Each end of a gripper's hollow vacuum bar is closed by a screwed cap, and the joint has to hold 0.6 bar of vacuum. From the centre of the bar's end face, 126 by 52 mm, the chamber spans ±48 mm across and −16 to +21 mm in height, side slots without vacuum begin at ±53 mm, and four M4 screws stand at ±56, ±19 mm; the cap has a recess of 104.6 by 48.6 mm with 6.3 mm corners, 0.8 mm deep, and bears metal to metal round it. Four joints to a gripper make 1,200 a year, in paper dust at 5 to 40 °C.

Because the cap bears on metal, the recess decides how far the seal is squeezed, and the screws cannot crush it. A sheet 1 mm thick in a recess of 0.8 mm is pressed by a fifth, enough for nitrile rubber to seal a sawn face against 0.6 bar.

The outline is 104 by 48 mm with 6 mm corners, so it drops into the recess with 0.3 mm of room all round. It ends at ±52 mm, short of both slots and screws, and therefore needs no screw holes that could leak.

The window is 94 by 35 mm and reaches 1 mm into the chamber on every side. A gasket that lies slightly off centre still covers the chamber's edge. The narrowest sealing land is 3 mm, above the chamber.

At 1,200 a year the pieces are stamped from sheet with a steel-rule die, outline and window together.

The model, in CadQuery:

```python
"""End gasket. The origin is the middle of the bar, whose end face lies at y = 99; x runs across and z up.
The gasket is drawn unsqueezed, from y = 98.8 to 99.8, and so stands 0.2 into the bar."""

import cadquery as cq

BAR_L = 198
GASKET_T = 1
GASKET_SEAT = 0.8

start = BAR_L / 2 + GASKET_SEAT - GASKET_T

window = (
    cq.Workplane("XY", origin=(0, start, (20 - 15) / 2))
    .box(47 + 47, GASKET_T, 20 + 15, centered=(True, False, True))
    .edges("|Y")
    .fillet(3)
)

result = (
    cq.Workplane("XY", origin=(0, start, 0))
    .box(104, GASKET_T, 48, centered=(True, False, True))
    .edges("|Y")
    .fillet(6)
    .cut(window)
)
```
